- Closes the hatch on top of a dark chamber and carries the camera and a filter changer.
- Datum: the optical axis; x right, y back, z 0 on the chamber's top.
- Hatch: 122 x 64 mm, corners 24, centred at x 29. M5 threads in the chamber at x ±70, y -58 and 72.
- Camera and lens, 25 N, hang on an upright bar with a 64 x 10 mm foot centred at y -55, M5 threads at x ±20. The weight acts at y 0.
- The lens looks through a 50 mm aperture; its foam ring is 75 mm across and its rim stops at z 11.
- Pivot bush, 14 mm, at x 75. Below, a 6 mm stop pin at (75, -24) and an M6 ball plunger at (75, 24), pushing with 12 N.
- Room: x ±107, y -83 to 105.
- No light may pass.
- 1,000 a year.

Lens, pivot, pin and plunger must keep their places to each other, so one milled plate holds them all. 6061 aluminium, black anodised, reflects little into the chamber.

At 12 mm thick, the pin's hole (8 mm) and the plunger's (9.5 mm) can stay blind. Nothing leaks light there. The plate measures 212 x 166 mm, shifted 7 mm back, which takes in all four chamber screws.

The camera's 25 N acts 50 mm behind the bar's rear edge and tries to tip the bar over it: 1,250 N·mm over 5 mm is 250 N, or 125 N in each M5 screw. Those screws come from below in counterbores.

Round the aperture a seat 76 mm wide and 4.5 mm deep takes the foam ring; with the rim at z 11 the foam is left 3.5 mm. A groove 3.5 mm deep round the hatch does the same for a 5 mm gasket, squeezing it 30% while metal meets the chamber's top. Between seat and groove 4 mm of metal remains.

CAD program (build123d, mm):

```python
"""Top plate."""

from build123d import *

LOW = (Align.CENTER, Align.CENTER, Align.MIN)
UP = (0, 0, 1)
DOWN = (0, 0, -1)
BACK = (0, 1, 0)
RIGHT = (1, 0, 0)


def pairs(x, *others):
    """Places on both sides of the middle."""
    return [(side * x, other) for other in others for side in (-1, 1)]


FOAM = 5
SQUEEZE = 1.5
M5 = 5.5
HATCH, HATCH_X, HATCH_GROOVE = (122, 64), 29, (1, 8)  # under the top plate, with a seal round it
PLATE, PLATE_R, PLATE_BACK, PLATE_SINK = (212, 166, 12), 22, 7, (14, 5)
PLATE_SCREWS = pairs(70, PLATE_BACK - 65, PLATE_BACK + 65)
APERTURE, SEAT_D, SEAT_DEEP = 50, 76, 4.5
PIVOT_X = 75
BUSH_D = 14
DETENT_R = 24
PLUNGER_TAP = 7.5
PIN_D = 6
PIN_TIGHT = 0.03
PIN_HOLE = 8
CAMERA_Y = 50
BRACKET = (64, 10, 172)
BRACKET_SCREW_X = 20
BRACKET_SINK = 11
BRACKET_Y = -CAMERA_Y - BRACKET[1] / 2


def place(x, y, z, way=UP):
    """A part at this point with its z axis along way."""
    return Plane((x, y, z), z_dir=way, x_dir=BACK if way[0] else RIGHT).location


def rounded(corners, both=False):
    """A polygon from corners (x, y, radius); both: with their mirror images."""
    corners = [*corners, *[(-x, y, r) for x, y, r in corners[::-1] if both]]
    with BuildSketch() as s:
        Polygon(*[c[:2] for c in corners], align=None)
        for x, y, r in corners:
            if r:
                fillet(s.vertices().sort_by_distance((x, y))[0], r)
    return s.sketch.face()


def frame(x, z, width, height, out=0, radius=6):
    """A rounded rectangle, grown by out."""
    return rounded([(x + a * (width / 2 + out), z + b * (height / 2 + out), radius + out) for a, b in ((-1, -1), (1, -1), (1, 1), (-1, 1))])


def hatch(out=0):
    """The hatch about the optical axis, grown by out."""
    return frame(HATCH_X, 0, *HATCH, out, radius=24)


def flat(face, thickness, *less):
    """A flat piece from its outline, less faces and (points, diameter)."""
    with BuildPart() as p:
        with BuildSketch():
            add(face)
            for cut in less:
                if isinstance(cut, Face):
                    add(cut, mode=Mode.SUBTRACT)
                else:
                    with Locations(*cut[0]):
                        Circle(cut[1] / 2, mode=Mode.SUBTRACT)
        extrude(amount=thickness)
    return p.part


BRACKET_SCREWS = pairs(BRACKET_SCREW_X, BRACKET_Y)
PLUNGER_AT, PIN_AT = (PIVOT_X, DETENT_R), (PIVOT_X, -DETENT_R)

with BuildPart() as p:
    add(flat(frame(0, PLATE_BACK, *PLATE[:2], radius=PLATE_R), PLATE[2], ([(PIVOT_X, 0)], BUSH_D)))
    chamfer(p.faces().sort_by(Axis.Z)[-1].outer_wire().edges(), 1)
    with Locations(Plane.XY.offset(PLATE[2])):
        CounterBoreHole(APERTURE / 2, SEAT_D / 2, SEAT_DEEP)
        with Locations(*PLATE_SCREWS):
            CounterBoreHole(M5 / 2, PLATE_SINK[0] / 2, PLATE_SINK[1])
    with Locations(*[place(*at, 0, DOWN) for at in BRACKET_SCREWS]):
        CounterBoreHole(M5 / 2, BRACKET_SINK / 2, PLATE_SINK[1])
    add(flat(hatch(HATCH_GROOVE[1]), FOAM - SQUEEZE, hatch(HATCH_GROOVE[0])), mode=Mode.SUBTRACT)
    for at, d, depth in ((PLUNGER_AT, 6, PLUNGER_TAP), (PLUNGER_AT, 5, PLUNGER_TAP + 2), (PIN_AT, PIN_D - PIN_TIGHT, PIN_HOLE)):
        with Locations(at):
            Cylinder(d / 2, depth, align=LOW, mode=Mode.SUBTRACT)

result = p.part
```
